Our arm's tool face (ISO 9409-1-50-4-M6) must carry a torch arm and two push buttons. Heights are from the tool face, plus toward the robot.

- Robot flange: boss Ø63 up to 6.5, then body Ø89.4 up to 27.7
- Right-angle plug on its side at 0°: axis at 18.7, about 10 mm thick, reaching radius 62. Its leg points down at radius 57.5 and ends at −1.3. It is screwed in before your part goes on from below. A seal 7 × 10 × 4 fits the leg.
- Buttons: sealed, M12 × 0.75, 10 mm long with a Ø15 head, facing outward at 0°, 30 mm apart. Their thin wires join the plug's leg and must stay dry.
- Torch arm: hangs below at 56°, from two M5 screws at 37 mm out, ±10. It passes on a 100 N knock, 98 mm below the tool face.

Water may run in from above but mustn't stay. While the torch cuts, the tool face leans 29°, lowest at 45°. The tool face is bare metal and carries the earth. 3,000 a year.

The plug is in the way of a plain plate, so the holder becomes a cup round the flange: bore 90.4, outside 114 mm, with a lobe for the buttons. A low spigot and a dowel centre it, and four M6 screws pass its 9 mm floor. The torch arm's M5 heads stand on that floor beside the boss, where 6.5 mm of height is free.

A slot 13 mm wide, open at the top, lets the cup rise past the plug. A rebate 3 mm deep takes a cover for it. The buttons' wires get their own pocket from below, with a well up to each button and a rebate for a lid's seal. The plug's leg enters it through a seat for its seal. The lobe's flat face is 38 mm wide and the buttons' two heads span 45 mm, so on that face each would hang 3.5 mm over the rounded corner, with a gap of up to 0.6 mm, and let water in to the wires. Each button therefore has a spot face Ø16, 0.9 mm deep, on which its head bears all round. A 3 mm drain on the far side empties the cup while the tool face is level. When the torch cuts, that drain lies 36 mm above the cup's lowest point, and alone it would leave water there and at the slot's outer end. Two more drains therefore lead out through the wall: one at 45° from the cup's floor, and one from the slot's outer end, 3 mm off the slot's middle toward 45°. They lie so flat that water could hang in a 3 mm hole, so they are 5 mm wide, and each cuts 0.2 mm into the floor that it empties.

I mill it from 6061-T6 plate in two set-ups, cut the buttons' spot faces and threads and the two wall drains in a jig and anodise it, with the floor masked where it meets the tool face and the torch arm: the film insulates, and a holder that is gripped by hand and carries a plasma torch must have the earth.

The part in FreeCAD (millimetres):

```python
"""Torch holder. A cup round the tool flange, with two buttons in its lobe: one frees the arm for guiding by hand, one stores a point.
Their wires lie in a pocket of their own, which is sealed round the plug's leg and under the lid.
z = 0 lies 35.2 above the tool face, which is at TOOL_Z; +z points toward the robot, and +x to 0 degrees."""

import math
import FreeCAD as App
import Part
from FreeCAD import Vector

TOOL_REACH = 92.2
PLAY = 0.04
LEAD_IN = 0.5
PITCH = {2.5: 0.45, 3: 0.5, 4: 0.7, 5: 0.8, 6: 1, 8: 1.25}
CLEARANCE = {3: 3.4, 4: 4.5, 5: 5.5, 6: 6.6, 8: 8.5}
WRIST_BRANCH_Z = 57
TOOL_Z = WRIST_BRANCH_Z - TOOL_REACH
TOOL_RECESS_D = 31.5
TOOL_CIRCLE = 50
TOOL_PIN_D = 6
SOCKET_FACE = 43.5
TOOL_PLUG_D = 9
TOOL_PLUG_OUT = 18.5
TOOL_PLUG_X = SOCKET_FACE + TOOL_PLUG_OUT - TOOL_PLUG_D / 2  # of its leg
HOLDER_R, HOLDER_TOP, HOLDER_BOTTOM, HOLDER_BORE = 57, -8, TOOL_Z - 9, 90.4
LOBE_X, LOBE_Y, LOBE_R = 65, 19, 10
BUTTON_Y, BUTTON_Z, BUTTON_D, BUTTON_L = 15, -23, 12, 10
BUTTON_SPOT = (16, 0.9)  # diameter, depth: it reaches below the lobe's rounded corner, so that the head bears all round
LAMP_HOLE_D, LAMP_HOLE_Z = 3, -12
POCKET_X, POCKET_Y, POCKET_TOP, WELL, WELL_TOP = (48, 61.5), 21.5, -33.5, (8, 6), -21  # for the buttons' wires, with a well up to each button
PLUG_SLOT, SLOT_FLOOR = (40, 62.5, 13), -28  # from, to, width; the holder passes over the tool's plug, and a cover then shuts the slot
COVER_T, COVER_W, COVER_R, COVER_PLAY, COVER_SCREW = 3, 29, 5, 0.2, (57, 9.5)  # flush with the top
LEG_SEAL, LEG_SEAT_D, LEG_HOLE_D, DRAIN = (7, 10, 4), 9.8, 8.5, (3, 41)  # the seal: bore, outside, height; the drain: diameter, from the axis
WALL_DRAIN, LOW_ANGLE, SLOT_DRAIN_Y = (5, 0.2), 45, 3  # diameter, depth into the floor that it empties; the low side while the torch cuts
LID_SCREW = (51, 27)
LID_SEAL_SQUEEZED = 1.4
LID_SEAL_RIM = 2
TORCH_ANGLE = 56
ARM_SCREW = (37, 10)
UP, DOWN = Vector(0, 0, 1), Vector(0, 0, -1)


def polar(r, angle, z=0.0):
    return Vector(r * math.cos(math.radians(angle)), r * math.sin(math.radians(angle)), z)


def spaced(count, first=0.0):
    return [first + 360 * k / count for k in range(count)]


def turned(corners):
    points = [Vector(x, 0, z) for x, z in corners]
    face = Part.Face(Part.makePolygon(points + points[:1]))
    return face.revolve(Vector(0, 0, 0), UP, 360)


def bore(at, along, d, depth, thread=0, pitch=0):
    """A drilled hole. With thread, d is the thread's size and thread its depth."""
    core = round(d - (pitch or PITCH[d]), 2) if thread else d
    threaded = [(d / 2, thread), (core / 2, thread)] if thread else []
    piece = turned([(0, -0.5), (d / 2, -0.5), *threaded, (core / 2, depth), (0, depth + 0.3 * core)])
    piece.Placement = App.Placement(at, App.Rotation(UP, along))
    return piece


def tapped(at, along, d, thread, pitch=0):
    return bore(at, along, d, thread + 2 * (pitch or PITCH[d]), thread, pitch)


def on_circle(z, circle, angles, along, d, depth):
    return [bore(polar(circle / 2, a, z), along, d, depth) for a in angles]


TORCH = App.Rotation(UP, TORCH_ANGLE)
HOLDER_SPIGOT_H = 4
ARM_SCREWS = [TORCH.multVec(Vector(ARM_SCREW[0], side * ARM_SCREW[1], TOOL_Z)) for side in (1, -1)]
LID_SCREWS = [Vector(LID_SCREW[0], side * LID_SCREW[1], HOLDER_BOTTOM) for side in (1, -1)]
HOLDER_FLOOR = TOOL_Z - HOLDER_BOTTOM
HOLDER_HOLES = [*on_circle(HOLDER_BOTTOM, TOOL_CIRCLE, spaced(4, 45), UP, CLEARANCE[6], HOLDER_FLOOR + 0.5),
                *(bore(p - UP * HOLDER_FLOOR, UP, CLEARANCE[5], HOLDER_FLOOR + 0.5) for p in ARM_SCREWS),
                *(tapped(p, UP, 3, 7.5) for p in LID_SCREWS), bore(Vector(-DRAIN[1], 0, HOLDER_BOTTOM), UP, DRAIN[0], HOLDER_FLOOR + 0.5)]
COVER_THREADS = [tapped(Vector(COVER_SCREW[0], side * COVER_SCREW[1], HOLDER_TOP - COVER_T), DOWN, 3, 5.9) for side in (1, -1)]
LEG_SEAT = Vector(TOOL_PLUG_X, 0, SLOT_FLOOR - LEG_SEAL[2])
LEG_HOLE = bore(LEG_SEAT, DOWN, LEG_HOLE_D, SLOT_FLOOR - LEG_SEAL[2] - POCKET_TOP + 0.5)
WELLS = [(POCKET_X[0] + WELL[1] / 2, side * BUTTON_Y) for side in (1, -1)]
HOLDER_DOWEL_HOLE = bore(polar(TOOL_CIRCLE / 2, 0, TOOL_Z), DOWN, TOOL_PIN_D, 6.6)  # blind, so that the dowel is captive
BUTTON_HOLES = [tapped(Vector(LOBE_X, side * BUTTON_Y, BUTTON_Z), Vector(-1, 0, 0), BUTTON_D, BUTTON_L + 1.2, pitch=0.75) for side in (1, -1)]
LAMP_HOLE = bore(Vector(LOBE_X, -BUTTON_Y, LAMP_HOLE_Z), Vector(-1, 0, 0), LAMP_HOLE_D, 2)
DRAIN_RISE = WALL_DRAIN[0] / 2 - WALL_DRAIN[1]  # of a wall drain's axis above its floor
WALL_DRAINS = [bore(polar(HOLDER_R + 2, LOW_ANGLE, TOOL_Z + DRAIN_RISE), polar(-1, LOW_ANGLE), WALL_DRAIN[0], HOLDER_R + 2.5 - HOLDER_BORE / 2),
               bore(Vector(LOBE_X, SLOT_DRAIN_Y, SLOT_FLOOR + DRAIN_RISE), Vector(-1, 0, 0), WALL_DRAIN[0], LOBE_X - PLUG_SLOT[1] + 3)]


def rounded_box(near, far, y, radius, bottom, top):
    """A box from near to far in x and from -y to y, with its upright edges rounded."""
    box = Part.makeBox(far - near, 2 * y, top - bottom, Vector(near, -y, bottom))
    upright = [e for e in box.Edges if abs(e.Vertexes[0].Z - e.Vertexes[1].Z) > 0.01]
    return box.makeFillet(radius, upright)


def pocket(top, rim=0.0):
    """With rim, the rebate round it that takes the lid's seal."""
    return rounded_box(POCKET_X[0] - rim, POCKET_X[1] + rim, POCKET_Y + rim, 5.5 + rim, HOLDER_BOTTOM, top)


def cover_seat():
    return rounded_box(PLUG_SLOT[0] - COVER_R, PLUG_SLOT[1], COVER_W / 2 + COVER_PLAY, COVER_R + COVER_PLAY, HOLDER_TOP - COVER_T, HOLDER_TOP)


def well(x, y):
    r = WELL[1] / 2
    s = WELL[0] / 2 - r
    z = POCKET_TOP
    a, b = Vector(x + r, y - s, z), Vector(x + r, y + s, z)
    c, d = Vector(x - r, y + s, z), Vector(x - r, y - s, z)
    edges = [Part.LineSegment(a, b).toShape(), Part.Arc(b, Vector(x, y + s + r, z), c).toShape(),
             Part.LineSegment(c, d).toShape(), Part.Arc(d, Vector(x, y - s - r, z), a).toShape()]
    return Part.Face(Part.Wire(edges)).extrude(UP * (WELL_TOP - POCKET_TOP))


def holder_outline():
    corner = Vector(LOBE_X - LOBE_R, LOBE_Y, HOLDER_BOTTOM)
    turn = math.degrees(math.atan2(corner.y, corner.x) + math.acos((HOLDER_R - LOBE_R) / math.hypot(corner.x, corner.y)))
    touch = polar(HOLDER_R, turn, HOLDER_BOTTOM)
    start, middle, end = (corner + polar(LOBE_R, a) for a in (turn, turn / 2, 0))

    def across(p):
        return Vector(p.x, -p.y, p.z)

    edges = [Part.Arc(touch, Vector(-HOLDER_R, 0, HOLDER_BOTTOM), across(touch)).toShape(),
             Part.LineSegment(across(touch), across(start)).toShape(),
             Part.Arc(across(start), across(middle), across(end)).toShape(),
             Part.LineSegment(across(end), end).toShape(),
             Part.Arc(end, middle, start).toShape(),
             Part.LineSegment(start, touch).toShape()]
    return Part.Face(Part.Wire(edges))


holder = holder_outline().extrude(UP * (HOLDER_TOP - HOLDER_BOTTOM))
holder = holder.makeChamfer(1, [e for e in holder.Edges if e.CenterOfMass.z > HOLDER_TOP - 0.01])

spigot = (TOOL_RECESS_D - PLAY) / 2
spigot_top = TOOL_Z + HOLDER_SPIGOT_H
recess = turned([(0, spigot_top), (spigot - LEAD_IN, spigot_top), (spigot, spigot_top - LEAD_IN), (spigot, TOOL_Z), (HOLDER_BORE / 2, TOOL_Z),
                 (HOLDER_BORE / 2, HOLDER_TOP - LEAD_IN), (HOLDER_BORE / 2 + LEAD_IN, HOLDER_TOP), (0, HOLDER_TOP)])

cuts = [recess, pocket(POCKET_TOP), pocket(HOLDER_BOTTOM + LID_SEAL_SQUEEZED, LID_SEAL_RIM)]
cuts += [well(x, y) for x, y in WELLS]
cuts += [rounded_box(PLUG_SLOT[0], PLUG_SLOT[1], PLUG_SLOT[2] / 2, 5.5, SLOT_FLOOR, HOLDER_TOP), cover_seat()]
cuts.append(Part.makeCylinder(LEG_SEAT_D / 2, LEG_SEAL[2], LEG_SEAT))
cuts += [Part.makeCylinder(BUTTON_SPOT[0] / 2, 2 * BUTTON_SPOT[1], Vector(LOBE_X - BUTTON_SPOT[1], side * BUTTON_Y, BUTTON_Z), Vector(1, 0, 0))
         for side in (1, -1)]
cuts += [*HOLDER_HOLES, HOLDER_DOWEL_HOLE, *BUTTON_HOLES, LAMP_HOLE, *COVER_THREADS, LEG_HOLE, *WALL_DRAINS]
for piece in cuts:
    holder = holder.cut(piece)

result = holder.removeSplitter()
Part.show(result)
```
